- Purpose: stand out sideways from a lifter's mast and hold the top edge of an upright apron, against which the ballast leans.
- Datum: x behind the front axle, y from the centre line, z above the floor, in mm.
- Mast plate: outer face at y = 77.7, flat and free from x = 1,240 to 1,400 at this height.
- Apron: 6.35 thick, rear face at x = 1,296, top edge at z = 518, from y = 77.7 to 272.
- Ballast: six plates between y = 77.7 and 268.2, notched round the arm. Their notch ends at x = 1,362.9 and z = 608.9.
- Load: the plates lean with about 0.45 kN; allow 1.5 kN on rough ground.
- Outdoors, on building sites. 120 a year.

A square tube does this with two saw cuts and a bevel: 88.9 × 88.9 × 4.8 mm in S355, 194.3 mm long. It runs from the mast plate to the apron's outer edge at y = 272, so the apron is welded along its whole top.

Strength doesn't set the section. With 1.5 kN half way out, the root sees 1,500 × 97 = 146 N·m, which is under 4 MPa. The tube is this large because the notch has room for it, and a broad root gives about 340 mm of weld round the mast joint. It leaves 2 mm to the ballast above and behind, so the plates can be hooked on and off without binding. The innermost plate lies flat on the mast, and round a square-cut root even a 3 mm fillet weld would stand 1 mm into it. So the mast end has a 3 mm × 45° bevel, with the weld laid in it and ground flush along the top and the rear. That weld is 3 mm deep, and the same 146 N·m bends it with under 6 MPa. The bevel runs all round, so that the arm fits either side of the mast, whichever way it is turned about its axis.

The outer end is square and there are no holes. The piece is tumbled to take off the saw's burr, then welded in and powder-coated with the chassis.

The model, in CadQuery:

```python
"""Ballast arm. The origin lies on the tube's axis at the mast plate's outer face, and z runs outward; in the brief's datum the axis is at x = 1,316.45 and z = 562.45."""

import cadquery as cq

PLATE_13 = 12.7
MAST_IN = 65
MAST_OUT = MAST_IN + PLATE_13
ARM_SIZE = 88.9
ARM_END = 272
ARM_TUBE = (ARM_SIZE, ARM_SIZE, 4.8, 9)
ROOT_BEVEL = 3  # for a weld flush with the tube: the ballast passes 2 mm from it


def rounded_bar(width, height, radius, length):
    return cq.Workplane("XY").rect(width, height).extrude(length).edges("|Z").fillet(radius)


width, height, wall, radius = ARM_TUBE
length = ARM_END - MAST_OUT

bore = rounded_bar(width - 2 * wall, height - 2 * wall, radius - wall, length)
arm = (
    rounded_bar(width, height, radius, length)
    .faces("<Z").edges().chamfer(ROOT_BEVEL)  # all round, so that the arm fits left and right, whichever way it is turned
    .cut(bore)
)

result = arm
```
